In a small read head, a display glass must be held against its frame although the circuit board lies 3.5 mm behind it. An elastomer connector already pushes on one long edge of the glass; the other half of the back, 34 mm long and about 7 mm wide, is free and has no support. The part needed there must make up for moulding scatter of a few tenths of a millimetre without straining the glass, and 200,000 are used a year.

Soft foam suits a gap that varies, since its force changes little over a few tenths. The pad is 5 mm thick and is squeezed to 3.5 mm, or by 30%, so it still presses if the gap opens by 0.3 mm.

At 18 × 5 mm it fits the free half of the glass with room to spare, and balances the connector on the opposite edge. Without it the glass could tip away from its frame there.

It is cut from self-adhesive sheet on a steel-rule die, with 1 mm corner radii. The adhesive holds it on the glass while the board is laid over it.

The model, in OpenSCAD:

```openscad
// Cushion.

$fn = 96;

CUSHION_L = 18;
CUSHION_W = 5;
CUSHION_T = 5;
DIE_R = 1;

linear_extrude(height = CUSHION_T)
    offset(r = DIE_R)
        offset(delta = -DIE_R)
            square([CUSHION_L, CUSHION_W], center = true);
```
